A memory card sits in a sealed port on top of an underwater vehicle, and this cap keeps the sea out at 150 m. Crews open it by hand after a dive, with cold fingers.

Heights are from the flat that the port is screwed to. The port, of anodised aluminium, has a shoulder at 6 mm: the top of a hexagon 25 mm across flats, its corners turned to 28 mm. Above that stands a neck with an M22 x 1 outside thread from the shoulder up to 12 mm, with no undercut at its foot. On the neck's end, a 17 x 1.5 O-ring lies on a floor at 13.85 mm; the highest metal is at 14.8 mm. A tether socket, 14 mm across, stands 27 mm away, centre to centre. We make 3,000 a year.

The cap has to squeeze the O-ring by the same amount each time, whoever tightens it. So its rim stops on the port's shoulder at 6 mm, and its ceiling lies at 15 mm. That leaves 1.15 mm for the 1.5 mm cord, a squeeze of 23%, and 0.2 mm over the neck's end.

At 150 m the pressure is 1.51 MPa. The 2 mm top spans 22.3 mm and sees at most 1.24 x 1.51 x (11.15/2)² = 58 MPa, low for 6061-T6. The same alloy as the port also avoids a corrosion cell at the thread.

It is turned and hard anodised. The thread runs from 2 to 7 mm above the rim, and a relief 22.3 mm across lets the tool run out. The outside is 28 mm, flush with the corners of the port's hexagon, with a straight band for a knurl and well clear of the tether socket.

The neck's last turn or two above the shoulder are shallow. A cap with its thread right from the rim can bind there and not reach the shoulder; standing off by 0.35 mm already takes away the whole squeeze. So the mouth is bored out to 22.3 mm for the first 2 mm, and passes over those turns. That leaves 4 mm of thread engaged, enough for a cap that the sea presses on.

The model, in OpenSCAD:

```openscad
// Card cap, over the memory card. Its knurl is not drawn.

$fn = 96;

card_cap_d = 28;
card_cap_z = [6, 17];
card_neck = 22;

// The thread starts above the neck's shallow last turns, so that the rim reaches the port's shoulder.
card_thread_start = card_cap_z[0] + 2;
card_thread_end = card_cap_z[0] + 7;
card_cap_floor = card_cap_z[1] - 2;

card_cap_out = [
    [card_cap_d / 2 - 0.5, card_cap_z[0]],
    [card_cap_d / 2, card_cap_z[0] + 0.5],
    [card_cap_d / 2, card_cap_z[1] - 0.8],
    [card_cap_d / 2 - 0.8, card_cap_z[1]]
];

r = card_neck / 2;

// Half section through (r, z)
rotate_extrude()
    polygon(concat(card_cap_out, [
        [0, card_cap_z[1]],
        [0, card_cap_floor],
        [r + 0.15, card_cap_floor],
        [r + 0.15, card_thread_end],
        [r, card_thread_end],
        [r, card_thread_start],
        [r + 0.15, card_thread_start],
        [r + 0.15, card_cap_z[0]]
    ]));
```
